A 60 kg radioisotope generator hangs by one end behind a lunar rover. This piece joins its 400 mm round end face to six titanium tubes, 22 mm in diameter, that lead to the body. With the generator's axis as datum and angles from straight up, the face has six M10 threads, 20 mm deep, on a 345 mm circle at 0°, 60° and so on. The tubes are welded on the same circle at ±10° from 0°, 120° and 240°; they are closed at the far end and must not trap air. The generator's lead leaves the face 60 mm below the axis.

The mass centre is 515 mm behind the face, which makes 303 N m in Earth tests. The generator runs hot, and the body must stay cool. One a year.

The tubes are titanium and welded on, so this piece must be titanium too. Grade 2 welds well and conducts far less heat than aluminium.

A flat ring does the job. It is 400 mm outside and 290 mm inside, so its 55 mm band is centred on the circle that screws and tubes share. About 22 mm of metal stays on each side of every screw hole, and the lead passes through the open middle.

At 8 mm thick, an M10 x 25 screw reaches 17 mm into the generator. The overhang pulls the hardest loaded screw with 303 / (6 x 0.1725 / 2) = 590 N, a small load for M10. Launch shock is still to be added.

The ring is laser-cut from plate, with 11 mm screw holes. Six 3.4 mm holes, drilled in a jig, open into the tubes and let their air out in vacuum, through the unsealed joint with the generator.

The model, in build123d:

```python
"""Mount ring. x points straight up and z to the generator, whose face lies on z = 8; the tubes are welded on at z = 0."""

from functools import cache
from build123d import *

CLEARANCE = {3: 3.4, 4: 4.5, 5: 5.5, 6: 6.6, 8: 9, 10: 11}
VENT_HOLE = 3.4
MOUNT_RING_D = 400
MOUNT_RING_BORE = 290
MOUNT_PCD = 345
MOUNT_T = 8
STRUT_SPREAD = 10
UP, DOWN = (Align.CENTER, Align.CENTER, Align.MIN), (Align.CENTER, Align.CENTER, Align.MAX)
FLIP = Rot(180, 0, 0)


def ring(pcd, count, start=0, z=0):
    """Screw seats on a pitch circle; a seat's z points out of its hole."""
    return [Rot(0, 0, start + 360 * k / count) * Pos(pcd / 2, 0, z) for k in range(count)]


def both(size):
    return (-size, size)


def flipped(seats):
    return [seat * FLIP for seat in seats]


def drill(seats, d, depth, below=0):
    with Locations(*[seat * Pos(0, 0, -below) for seat in seats]):
        Cylinder(d / 2, depth, align=DOWN, mode=Mode.SUBTRACT)


@cache
def make_ring(bore, outer, height):
    """A plain ring that stands on z = 0."""
    with BuildPart() as piece:
        Cylinder(outer / 2, height, align=UP)
        Hole(bore / 2)
    return piece.part


FLANGE_SEATS = flipped(ring(MOUNT_PCD, 6))  # every second one stands between two struts' heads


@cache
def make_mount_ring():
    with BuildPart() as piece:
        add(make_ring(MOUNT_RING_BORE, MOUNT_RING_D, MOUNT_T))
        drill(FLANGE_SEATS, CLEARANCE[10], MOUNT_T)
        drill([seat for turn in both(STRUT_SPREAD) for seat in ring(MOUNT_PCD, 3, turn, MOUNT_T)], VENT_HOLE, MOUNT_T)  # the struts' vents
    return piece.part


result = make_mount_ring()
```
